A spraying drone stands on two skids, each joined to the body by two of these members. They lean 20° from vertical and also carry the liquid tank. Distances are along the member from the skid's axis.

- Lower socket: 20.1 mm bore, floor at 12.5, mouth at 48, M3 cross bolt at 33.
- Upper socket: same bore, mouth at 417, floor at 447, M3 cross bolt at 427.1.
- Tank fixing at 262: grips a 20 mm round and locates by 4.08 mm pegs entering from both sides, in the plane of the lean. The tank holds the member sideways there.
- Worst landing: 375 N vertically at the skid.
- Bent members are replaced in the field.
- Wet stubble, fertiliser, rinsing.
- 800 a year.

Landing stresses the member most where the tank holds it: 375 N × 262 mm × sin 20° = 34 N m. The peg holes sit at that same point, and on the most stressed fibres, so that section decides the wall.

With a 20 × 1.5 mm tube and 4 mm holes, about 280 mm³ of section modulus remains. The stress is about 120 MPa, half of what 6061-T6 yields at.

Drawn tube already has the right outside diameter for the sockets, so the part is only sawn to 434 mm, drilled in a jig and then black anodised, holes included, against fertiliser and rinsing water. That leaves about 0.5 mm between the socket floors, enough to assemble without forcing.

The two bolt holes are 3.4 mm, each 19.95 mm from its end. The pegs press into the 4 mm holes without play. All three holes run parallel, so one clamping in the jig does them.

The model, in FreeCAD:

```python
"""Leg, along x from its lower end, which lies 13.05 mm from the skid's axis."""

import math
import FreeCAD as App
import Part
from FreeCAD import Vector

ARM_Z = 490                     # arm axes and the seam of the shells, over the floor
CLEAR = {2.5: 2.9, 3: 3.4, 4: 4.5, 5: 5.5}
SHELL_DEPTH = 33
FOAM_D = 40
LEG_D = 20
LEG_WALL = 1.5
SPLAY = 20
SKID_Z = FOAM_D / 2
LEG_REACH = (ARM_Z - SHELL_DEPTH - SKID_Z) / math.cos(math.radians(SPLAY))
TEE_FLOOR = 12.5
TEE_BOLT = 33
SEAT_FLANGE = 18
LEG_L = math.floor(LEG_REACH - SEAT_FLANGE - TEE_FLOOR - 0.5)
LEG_FROM = LEG_REACH - SEAT_FLANGE - LEG_L
SEAT_BOLT = SEAT_FLANGE + TEE_BOLT - LEG_FROM
SADDLE_S = 262
PEG_D = 4


def drill(shape, point, d, depth):
    """A hole from the point downward."""
    return shape.cut(Part.makeCylinder(d / 2, depth, point, Vector(0, 0, -1)))


LEG_HOLES = [(s - LEG_FROM, d) for s, d in ((TEE_BOLT, CLEAR[3]), (SADDLE_S, PEG_D), (LEG_REACH - SEAT_BOLT, CLEAR[3]))]
d = LEG_D
wall = LEG_WALL
length = LEG_L
holes = LEG_HOLES

tube = Part.makeCylinder(d / 2, length).cut(Part.makeCylinder(d / 2 - wall, length))
tube.rotate(Vector(0, 0, 0), Vector(1, 1, 1), 120)  # z to x, seams to the side
for x, hole in holes:
    tube = drill(tube, Vector(x, 0, d), hole, 2 * d)

result = tube
Part.show(result)
```
